- The moving part of a foot pedal: a toe tap turns it 2.3° down and works a switch. 20,000 a year; 1 million presses; 800 N if stood on.
- Datum (x, y, z): centre line, toe wall, floor; mm, at rest.
- Pivot: 4 mm steel pin along x at y 127, z 15, on base saddles 4 wide at x ±42.5.
- Base opening: 99 wide, flaring to 107 at the heel; round toe at y 26.
- Upper stop: ledge facing down, z 14.2, y 24.4 to 26.4, in a window 17 wide.
- Lower stop: wall at y 69, x ±31, for a treadle face that lies at z 18.
- Side stops: a low rib across the base at y 69, top z 8.6, 0.1 under the pressed skirt, for weight at one side.
- Switch plunger at (-3, 76.5): top z 24.3, trips at 23.6, ends at 22.3.
- Spring, 14 outside, at (0, 59), top z 30.6, up to 16 N.
- Keypad, 52 x 14 x 1.45, flush on a toe facet sloping 33°; its cable passes inside.
- Film disc, 14 mm, at y 54.5.
- Users find the tread by feel.

A person's weight has to reach the stop wall and the pin without bending the skin much. The skin is 2.5 mm ABS over a grid of ribs, 1.2 mm thick at their lower edge so that they leave little sink on the show face. The cross rib at y 69 lands on the wall.

At each saddle the pin passes through a 1.6 mm cheek inside and the skirt outside, so it is held on both sides of its support.

A finger, 2.4 x 5 mm at its end, hangs 0.6 mm above the plunger. It trips the switch after 1.3 mm and goes 0.7 mm further, short of the plunger's end. A 15 mm wide, 3.2 mm thick hook with two gussets meets the ledge.

Raised discs and curved ribs, about 1 mm high, mark the tread for the sole. The keypad pocket is drawn along the mould's pull and has 2 mm of wall under it. Only the pivot holes need slides.

CAD program (FreeCAD, mm):

```python
"""Treadle."""

import FreeCAD as App
import Part
from FreeCAD import Vector
from math import acos, copysign, cos, pi, radians, sin, sqrt, tan

WALL, RIB, DRAFT, RIB_DRAFT, PLAY = 2, 1.2, 1, 0.5, 0.2
WIDTH = 131
LENGTH = 140
TOP_Z = 37
FLARE = 3.5
TREADLE_Y, TREADLE_R, TREADLE_WALL, TREADLE_EDGE = 75, 44.8, 2.5, 2.5
CREASE_Y, CREASE_Z, CREASE_R, TREAD_SLOPE, FACET_SLOPE = 45.5, 35.2, 4, 4.5, 33
HEEL_Y, HEEL_R = 137, 28
TOES = ((-29.5, 67, 7.5), (-16.5, 60.5, 9.5), (16.5, 60.5, 9.5), (28.5, 71, 14.5))  # x, y, diameter
TOE_H, TOE_FLANK = 1, 10
BADGE_Y = 54.5
BADGE_D = 14
BADGE_DEPTH = 0.3
GRIP_X, GRIP_Y, GRIP_PITCH, GRIP_R, GRIP_W, GRIP_H, GRIP_FLANK = -2.5, 68, 7.2, 37, 4.2, 0.9, 30
GRIP_ENDS = ((-25.5, 19.5), (-23.5, 19), (-21, 15.5), (-18, 13), (-16.5, 12), (-15, 12.5), (-12, 11.5))
GRIP_CORNER, GRIP_EDGE = 1.2, 0.9
LAST_GRIP_Y, LAST_GRIP_ENDS, LAST_GRIP_SLOPE = 116, (-7, 7), 21
SKIRT_Z, RIB_Z, RIBS_X, RIBS_Y = 11, 18, (10, 30), (49, 69, 83, 93, 108, 120)
HOOK_W, HOOK_T, HOOK_Y, GUSSET_X = 15, 3.2, 24.3, 6  # upper stop
HINGE_Y, HINGE_Z, SWING = 127, 15, 2.3
BORE_D = 4.2
SADDLE_X = 42.5
SADDLE = (4, 7)
CHEEK_T = 1.6
SPRING_Y = 59
SPRING_D = 14
SEAT_Z = 30.6
SPIGOT_D, SPIGOT_H = 11, 2.5
KEYPAD_TOP, KEYPAD_TIP, KEYPAD_R, KEYPAD_CORNER = -1.3, -15.4, 38, 2.7
OVERLAY_T, SPACER_T, KEY_BOARD_T = 0.15, 0.5, 0.8
VENT = (22, 1.5, 0.4)
TAIL_X = (-20, -18, -16, -14, -12)
TAIL_AT = -5.5
TAIL_SLOT = (11.5, 4)
BOARD_Y = 86
BOARD_Z = 11.6
BOARD_T = 1.6
SWITCH_AT = (0, -9.5)
PLUNGER_X = -3
TRIP_H = 10.4
OVERTRAVEL, FINGER = 0.7, (2.4, 5)  # at the lower stop
BOARD_TOP = BOARD_Z + BOARD_T
KEYPAD_T = OVERLAY_T + SPACER_T + KEY_BOARD_T
SWITCH_Y = BOARD_Y + SWITCH_AT[1]
SIDES = (-1, 1)


def rise(run, angle):
    return run * tan(radians(angle))


def tread(x, y, slope=TREAD_SLOPE):
    """The plane on the treadle's top at x, y."""
    return App.Placement(
        Vector(x, y, CREASE_Z - rise(y - CREASE_Y, TREAD_SLOPE)),
        App.Rotation(Vector(1, 0, 0), -slope),
    )


FACET = tread(0, CREASE_Y, -FACET_SLOPE)


def shifted(place, x, y, z, turn=0):
    """A placement moved along its own axes and turned about its normal."""
    return place * App.Placement(Vector(x, y, z), App.Rotation(Vector(0, 0, 1), turn))


def wire(curves):
    return Part.Wire([c.toShape() for c in curves])


def rectangle(x, y, z, width, length):
    """A rectangle centred on x, y."""
    w, h = width / 2, length / 2
    return Part.makePolygon([
        Vector(x - w, y - h, z), Vector(x + w, y - h, z), Vector(x + w, y + h, z),
        Vector(x - w, y + h, z), Vector(x - w, y - h, z),
    ])


def slot(x, y, length, width):
    """A slot along x, centred on x, y."""
    r = width / 2
    x0, x1 = x - length / 2 + r, x + length / 2 - r
    return wire([
        Part.Arc(Vector(x0, y + r, 0), Vector(x0 - r, y, 0), Vector(x0, y - r, 0)),
        Part.LineSegment(Vector(x0, y - r, 0), Vector(x1, y - r, 0)),
        Part.Arc(Vector(x1, y - r, 0), Vector(x1 + r, y, 0), Vector(x1, y + r, 0)),
        Part.LineSegment(Vector(x1, y + r, 0), Vector(x0, y + r, 0)),
    ])


def corner(at, start, end, r):
    """Three points of the arc about a point, from one direction to another."""
    return [at + d * r for d in (start, (start + end).normalize(), end)]


def arc(centre, r, first, last, zero=0):
    """A level arc between two angles from +x; its circle starts at the angle zero."""
    circle = Part.Circle(centre, Vector(0, 0, 1), r)
    circle.XAxis = Vector(cos(zero), sin(zero), 0)
    return Part.Arc(circle, first - zero, last - zero)


def prism(points, along):
    return Part.Face(Part.makePolygon(points + points[:1])).extrude(along)


def nearest(part, point):
    """The edge whose middle is nearest to a point."""
    return min(part.Edges, key=lambda e: (e.CenterOfMass - point).Length)


def creases(part, above):
    """The sharp edges of a body above a height."""
    def middle(edge):
        return edge.valueAt((edge.FirstParameter + edge.LastParameter) / 2)

    def turn(edge):
        faces = [f for f in part.Faces if any(edge.isSame(e) for e in f.Edges)]
        normals = [f.normalAt(*f.Surface.parameter(middle(edge))) for f in faces]
        return normals[0].getAngle(normals[-1])
    return [e for e in part.Edges if middle(e).z > above and turn(e) > radians(20)]


def horseshoe(y, r, end, z):
    """A round toe about y, with sides that flare toward the heel."""
    x0, y0 = r * cos(radians(FLARE)), y - r * sin(radians(FLARE))
    x1 = x0 + rise(end - y0, FLARE)
    return wire([
        Part.Arc(Vector(-x0, y0, z), Vector(0, y - r, z), Vector(x0, y0, z)),
        Part.LineSegment(Vector(x0, y0, z), Vector(x1, end, z)),
        Part.LineSegment(Vector(x1, end, z), Vector(-x1, end, z)),
        Part.LineSegment(Vector(-x1, end, z), Vector(-x0, y0, z)),
    ])


def blade(at, z0):
    """The section of a rib: RIB thick at z0, growing with its draft toward the top."""
    low, high = RIB / 2, RIB / 2 + rise(TOP_Z - z0, RIB_DRAFT)
    return [(at - low, z0), (at + low, z0), (at + high, TOP_Z), (at - high, TOP_Z)]


def post(x, y, z, width, length):
    """A block from z to the top, growing with its draft on all sides."""
    grow = 2 * rise(TOP_Z - z, RIB_DRAFT)
    return Part.makeLoft(
        [rectangle(x, y, z, width, length), rectangle(x, y, TOP_Z, width + grow, length + grow)], True, True
    )


def pull(outline, place, amount):
    """The body that an outline on a sloping plane sweeps along z."""
    outline.Placement = place
    return Part.Face(outline).extrude(Vector(0, 0, amount))


def treadle_body(share):
    """The solid treadle, or the room inside it; share: how much of the wall is taken off."""
    wall, facet = share * TREADLE_WALL, share * (KEYPAD_T + WALL)
    end = HEEL_Y - wall
    heel_z = CREASE_Z - wall - rise(end - CREASE_Y, TREAD_SLOPE)
    crease_y = CREASE_Y + (facet / cos(radians(FACET_SLOPE)) - wall) / (rise(1, FACET_SLOPE) + rise(1, TREAD_SLOPE))
    crease = (crease_y, CREASE_Z - wall - rise(crease_y - CREASE_Y, TREAD_SLOPE))
    heel = (end - rise(heel_z, DRAFT), heel_z)
    profile = [(HOOK_Y, 0), (end, 0), heel, crease,
               (HOOK_Y, crease[1] - rise(crease_y - HOOK_Y, FACET_SLOPE))]
    side = prism([Vector(-WIDTH, y, z) for y, z in profile], Vector(2 * WIDTH, 0, 0))
    side = side.makeFillet(CREASE_R, [nearest(side, Vector(0, *crease))])
    side = side.makeFillet(HEEL_R - wall, [nearest(side, Vector(0, *heel))])
    r, inset = TREADLE_R - wall, rise(TOP_Z, DRAFT)
    # the flared sides are equally long at both heights, which keeps them flat
    body = Part.makeLoft([
        horseshoe(TREADLE_Y, r, LENGTH, SKIRT_Z),
        horseshoe(TREADLE_Y, r - inset, LENGTH + inset * sin(radians(FLARE)), SKIRT_Z + TOP_Z),
    ], True, True).common(side)
    return body.makeFillet(TREADLE_EDGE - share * WALL * 0.75, creases(body, SKIRT_Z + 1))


def keypad_outline(grow=0):
    r, top, rounding = KEYPAD_R + grow, KEYPAD_TOP + grow, KEYPAD_CORNER + grow
    centre = Vector(0, KEYPAD_TIP + KEYPAD_R, 0)
    y = top - rounding
    x = sqrt((r - rounding) ** 2 - (centre.y - y) ** 2)
    left, right = [
        corner(at, (at - centre).normalize(), Vector(0, 1, 0), rounding)
        for at in (Vector(-x, y, 0), Vector(x, y, 0))
    ]
    return wire([
        Part.Arc(left[0], Vector(0, KEYPAD_TIP - grow, 0), right[0]),
        Part.Arc(*right),
        Part.LineSegment(right[2], left[2]),
        Part.Arc(*reversed(left)),
    ])


def toe(d, place):
    """One raised disc of the footprint."""
    cone = Part.makeCone(
        d / 2 + rise(TOE_H, TOE_FLANK), d / 2 - rise(TOE_H, TOE_FLANK), 2 * TOE_H, Vector(0, 0, -TOE_H)
    )
    disc = cone.makeFillet(GRIP_EDGE, [max(cone.Edges, key=lambda e: e.CenterOfMass.z)])
    disc.Placement = place
    return disc


def grip_section(ends, z):
    """The outline of a curved rib at a height, wider toward its foot."""
    grow = -rise(z, GRIP_FLANK)
    centre = Vector(GRIP_X, GRIP_R, z)
    rounding = GRIP_CORNER + grow
    front, back = GRIP_R - GRIP_CORNER, GRIP_R - GRIP_W + GRIP_CORNER
    left, right = ends[0] + GRIP_CORNER - GRIP_X, ends[1] - GRIP_CORNER - GRIP_X
    # angles of the corners' centres, seen from the centre of the rib's curve
    front_left, front_right = -acos(left / front), -acos(right / front)
    back_left, back_right = -acos(left / back), -acos(right / back)

    def round_corner(r, angle, first, last):
        at = centre + Vector(r * cos(angle), r * sin(angle), 0)
        return arc(at, rounding, first, last, -pi / 2)

    def end_line(x, side):
        x += side * rounding
        y0, y1 = [-sqrt(r**2 - (x - side * rounding) ** 2) for r in (front, back)]
        return Part.LineSegment(centre + Vector(x, y0, 0), centre + Vector(x, y1, 0))

    return wire([
        arc(centre, GRIP_R + grow, front_left, front_right),
        round_corner(front, front_right, front_right, 0),
        end_line(right, 1),
        round_corner(back, back_right, 0, back_right + pi),
        arc(centre, GRIP_R - GRIP_W - grow, back_left, back_right),
        round_corner(back, back_left, back_left + pi, pi),
        end_line(left, -1),
        round_corner(front, front_left, -pi, front_left),
    ])


def grip(ends, place):
    """One curved rib of the footprint, its front at the origin."""
    rib = Part.makeLoft([grip_section(ends, z) for z in (-1.5 * GRIP_H, GRIP_H)], True, True)
    top = max(rib.Faces, key=lambda f: f.CenterOfMass.z)
    rib = rib.makeFillet(GRIP_EDGE, top.Edges)
    rib.Placement = place
    return rib


def finger():
    """A blade whose flat end presses the switch's plunger."""
    z = BOARD_TOP + TRIP_H - OVERTRAVEL + rise(HINGE_Y - SWITCH_Y, SWING)
    return post(SWITCH_AT[0] + PLUNGER_X, SWITCH_Y, z, *FINGER)


def make_room():
    """The room under the treadle, less the ribs and posts that stand in it."""
    cheek_x = SADDLE_X - SADDLE[0] / 2 - 2 * PLAY - CHEEK_T / 2
    room = treadle_body(1)
    for x, y, d in TOES:  # the wall follows the discs
        turn = copysign(15, x) - 90  # hides the seams of the outer discs in the long ribs
        room = room.fuse(toe(d - WALL, shifted(tread(x, y), 0, 0, -TREADLE_WALL, turn)))
    # cross ribs
    for y in RIBS_Y:
        section = [Vector(-WIDTH, at, z) for at, z in blade(y, RIB_Z)]
        room = room.cut(prism(section, Vector(2 * WIDTH, 0, 0)))
    # long ribs
    for x in [s * x for s in SIDES for x in RIBS_X]:
        section = [Vector(at, RIBS_Y[0], z) for at, z in blade(x, RIB_Z)]
        room = room.cut(prism(section, Vector(0, LENGTH, 0)))
    # gussets behind the hook
    for s in SIDES:
        section = [Vector(at, RIBS_Y[0], z) for at, z in blade(s * GUSSET_X, SKIRT_Z)]
        room = room.cut(prism(section, Vector(0, -RIBS_Y[0], 0)))
    for s in SIDES:  # hinge cheeks, inside the saddles
        room = room.cut(post(s * cheek_x, RIBS_Y[-1] + LENGTH / 2, SKIRT_Z, CHEEK_T, LENGTH))
    # spring seat and spigot
    room = room.cut(Part.makeCylinder(SPRING_D / 2, SPIGOT_H, Vector(0, SPRING_Y, SEAT_Z)))
    room = room.cut(Part.makeCone(
        SPIGOT_D / 2 - RIB / 4, SPIGOT_D / 2, SPIGOT_H, Vector(0, SPRING_Y, SEAT_Z - SPIGOT_H)
    ))
    return room.cut(finger())


def make_treadle():
    p = treadle_body(0).cut(make_room())
    spigot = Part.Wire([Part.makeCircle(SPIGOT_D / 2 - RIB - PLAY)])
    p = p.cut(pull(spigot, shifted(tread(0, SPRING_Y), 0, 0, -TREADLE_WALL), -2 * SPIGOT_H))
    p = p.fuse(Part.makeBox(
        HOOK_W, TREADLE_Y - TREADLE_R + WALL - HOOK_Y, HOOK_T, Vector(-HOOK_W / 2, HOOK_Y, SKIRT_Z)
    ))
    p = p.cut(Part.makeCylinder(BORE_D / 2, WIDTH, Vector(-WIDTH / 2, HINGE_Y, HINGE_Z), Vector(1, 0, 0)))
    # Footprint
    for x, y, d in TOES:
        p = p.fuse(toe(d, tread(x, y)))
    for i, ends in enumerate(GRIP_ENDS):
        p = p.fuse(grip(ends, tread(0, GRIP_Y + i * GRIP_PITCH)))
    p = p.fuse(grip(LAST_GRIP_ENDS, tread(0, LAST_GRIP_Y, LAST_GRIP_SLOPE)))
    badge = Part.Wire([Part.makeCircle(BADGE_D / 2 + PLAY)])
    p = p.cut(pull(badge, shifted(tread(0, BADGE_Y), 0, 0, -BADGE_DEPTH), 1))
    # Keypad pocket, vent groove and the slot for the tail, all drawn along the pull
    lean = rise(KEYPAD_T / 2, FACET_SLOPE)
    p = p.cut(pull(keypad_outline(PLAY + lean), shifted(FACET, 0, -lean, -KEYPAD_T), 3 * KEYPAD_T))
    floor = shifted(FACET, 0, 0, -KEYPAD_T)
    p = p.cut(pull(rectangle(0, TAIL_AT, 0, *VENT[:2]), floor, -VENT[2]))
    p = p.cut(pull(slot(TAIL_X[2], TAIL_AT, *TAIL_SLOT), floor, -2 * WALL))
    return p.removeSplitter()


result = make_treadle()
Part.show(result)
```
